- Thumb-pushed bolt that confirms a plug's slider is fully shut. It must not go in before, even under 60 N, and must stay captive.
- Datum: inner face of the slider's pad x = 0, centre z = 0, y rearwards from the plug's front, in mm. It is pushed towards -y.
- Slot in the pad: x 1.4 to 3.6, |z| up to 8.7, open to x 0 for |z| up to 3.3, with tracks to x 4.3 at |z| 5.7 to 7.2; seat for a head at y 18.5, with a recess from y 17.5 for |z| up to 4.6.
- Teeth in the slot: x 0 to 1.3, |z| 1.5 to 3.4, rear faces at y 17.8, raked 10 degrees.
- On each side, at x 1.6 to 3.1, a groove at |z| 9.5 up to y 14, a ramp to a bridge at |z| 8.9, y 14.6 to 16.6, then a window to y 17.7.
- Only with the slider shut: a housing loop, opening x 1.5 to 3.9, |z| up to 4.8, y 0 to 3.5, to be entered by at least 2.5; and a rib with its crest at x -0.3, y 16.4 to 19.
- 500,000 a year, -40 to +105 °C.

The part has to feel whether the rib is there. A sensing beam, 0.85 mm thick, lies in a frame and carries two wings that overlap the teeth by 0.5 mm. Under 60 N they bear 60 / (2 x 0.5 x 1.6) = 38 MPa. The wings are raked like the teeth, so a push hooks them together and doesn't lift the beam. The beam's toe reaches x -1.1. With the slider shut, the rib's crest lifts it by 0.8 mm, and the wings clear the teeth by 0.3 mm.

The head then moves 3.5 mm to its seat, and the tongue, 1.15 x 8.6 mm, enters the loop by 2.95 mm. Two side arms have barbs 0.75 mm high. They rest in the windows when open, which keeps the bolt captive, and bend by 0.45 mm to pass the bridges, which then hold it shut. But to be fitted they must first pass the slot's |z| of 8.7, which bends them by 0.65 mm. Over a lever of 8 mm that would strain arms 1.3 mm thick by 1.5 x 1.3 x 0.65 / 8² = 2.0%, more than the 1.5% or so that PBT-GF30 takes once. So the arms are 0.9 mm thick, which gives 1.5 x 0.9 x 0.65 / 8² = 1.4%.

I mould it in PBT-GF30, stiff enough for the tongue and, at 0.9 mm, springy enough for the arms. The gate is at the tongue's tip, so no weld line crosses the beam's root. One slide forms the raked faces. Their sharp corners need a trial at 60 N.

CAD program (FreeCAD, mm):

```python
"""Position lock."""

import FreeCAD as App
import Part
from FreeCAD import Vector
from math import radians, tan

EDGE, BEVEL, SMALL_EDGE = 0.5, 0.4, 0.3
PLAY = 0.1
PAD_Y = 4.05
SLIT = 0.8
SLOT_X = (1.4, 3.6)
SLOT_Z = 8.7
TRACK_X = 4.3
TRACKS_Z = [(3.2, 4.7), (5.7, 7.2)]
SHAFT_X = (1.6, 3.1)
SHAFTS_Y = [(6, 9.7), (10.9, 17.7)]
RELIEF_Z = 4.6
GATE_Y = (16, 17.8)
SEAT_Y = 18.5
BOLT_TRAVEL, TONGUE_X, TONGUE_Z = 3.5, 2.35, 4.3
BOLT_X, BOLT_Z = (SLOT_X[0] + PLAY, SLOT_X[1] - PLAY), SLOT_Z - PLAY
BUTTON_X, BUTTON_Y, THUMB_X, THUMB_Y = 5.2, (SEAT_Y + BOLT_TRAVEL, 23.7), 6.5, 21.6
SHOULDER_Y, GUSSET, SPRING_T, SPRING_H = (7.4, 9.2), 1.3, 0.9, 0.75  # root of the tongue, and the barbed side arms, thin enough to bend into the slot
FEELER_Y, FEELER_Z, FRAME_Y = (8.4, 19.3), 3.6, 20.2  # sensing beam and its frame
FRAME_Z = FEELER_Z + SLIT, BOLT_Z - SPRING_T - SLIT
WING_X, WING_Y, WING_Z, TOE_X, TOE_Z = 0.8, (GATE_Y[1] + PLAY, FEELER_Y[1]), 3.1, -1.1, 0.9
RAKE = tan(radians(10))  # wings and teeth hook into each other, so that a push on the blocked lock can't lift its beam


def both(half):
    return -half, half


def box(x, y, z):
    size = [b - a for a, b in (x, y, z)]
    return Part.makeBox(*size, Vector(x[0], y[0], z[0]))


def prism(plane, points, span):
    """An outline extruded between two offsets of its plane."""
    length = span[1] - span[0]
    if plane == "YZ":
        corners = [Vector(span[0], y, z) for y, z in points]
        direction = Vector(length, 0, 0)
    else:
        corners = [Vector(x, y, span[0]) for x, y in points]
        direction = Vector(0, 0, length)
    return Part.Face(Part.makePolygon(corners + corners[:1])).extrude(direction)


heel = SHAFTS_Y[1][1]

# Frame, with the tongue in front, and a barbed spring arm and a guide rail at its side
window = box(BOLT_X, (FEELER_Y[0], FRAME_Y), both(FRAME_Z[0]))
window = window.makeFillet(SMALL_EDGE, [e for e in window.Edges if e.BoundBox.XLength > 1])
lock = (
    box(BOLT_X, (SHOULDER_Y[0], BUTTON_Y[0]), (0, FRAME_Z[1]))
    .fuse(box(BOLT_X, SHOULDER_Y, (0, BOLT_Z)))
    .fuse(box(BOLT_X, (SHOULDER_Y[0], heel), (BOLT_Z - SPRING_T, BOLT_Z)))
    .cut(window)
)
tongue = [(PAD_Y, 0), (PAD_Y, TONGUE_Z - EDGE), (PAD_Y + EDGE, TONGUE_Z), (SHOULDER_Y[0], TONGUE_Z), (SHOULDER_Y[0], 0)]
gusset = [(TONGUE_X, SHOULDER_Y[0] - GUSSET), (TONGUE_X, SHOULDER_Y[0]), (BOLT_X[0], SHOULDER_Y[0])]
barb = [(heel - EDGE - SPRING_H, BOLT_Z), (heel - EDGE, BOLT_Z + SPRING_H), (heel, BOLT_Z + SPRING_H), (heel, BOLT_Z)]
lock = (
    lock.fuse(prism("YZ", tongue, (TONGUE_X, BOLT_X[1])))
    .fuse(prism("XY", gusset, (0, TONGUE_Z)))
    .fuse(prism("YZ", barb, (SHAFT_X[0] + PLAY, SHAFT_X[1] - PLAY)))
    .fuse(box((BOLT_X[0], TRACK_X - PLAY), (FRAME_Y, BUTTON_Y[0]), (TRACKS_Z[1][0] + PLAY, TRACKS_Z[1][1] - PLAY)))
)

# Sensing beam: its wings butt against the slider's teeth until the housing lifts its toe
beam = [(FEELER_Y[0], 0), (FEELER_Y[1], 0), (FEELER_Y[1], FEELER_Z), (FEELER_Y[0] + SLIT, FEELER_Z), (FEELER_Y[0], FEELER_Z + BEVEL)]
wing = [(WING_X, WING_Y[0]), (BOLT_X[0], WING_Y[0] + (BOLT_X[0] - WING_X) * RAKE), (BOLT_X[0], WING_Y[1]), (WING_X, WING_Y[1])]
toe = [
    (WING_X, WING_Y[0]),
    (TOE_X + SMALL_EDGE, WING_Y[0]),
    (TOE_X, WING_Y[0] + SMALL_EDGE),
    (TOE_X, WING_Y[1] - SMALL_EDGE),
    (TOE_X + SMALL_EDGE, WING_Y[1]),
    (WING_X, WING_Y[1]),
]
lock = (
    lock.fuse(prism("YZ", beam, (BOLT_X[0], TONGUE_X)))
    .fuse(prism("XY", wing, (0, WING_Z)))
    .fuse(prism("XY", toe, (0, TOE_Z)))
)
lock = lock.fuse(lock.mirror(Vector(0, 0, 0), Vector(0, 0, 1))).removeSplitter()

# Head and thumb block
for x, y, z in (((BOLT_X[0], BUTTON_X), BUTTON_Y[0], BOLT_Z), ((BOLT_X[1], THUMB_X), THUMB_Y, RELIEF_Z - PLAY)):
    block = box(x, (y, BUTTON_Y[1]), both(z))
    block = block.makeChamfer(SMALL_EDGE, [e for e in block.Edges if e.BoundBox.XMin > x[1] - 0.01])
    lock = lock.fuse(block)

result = lock.removeSplitter()
Part.show(result)
```
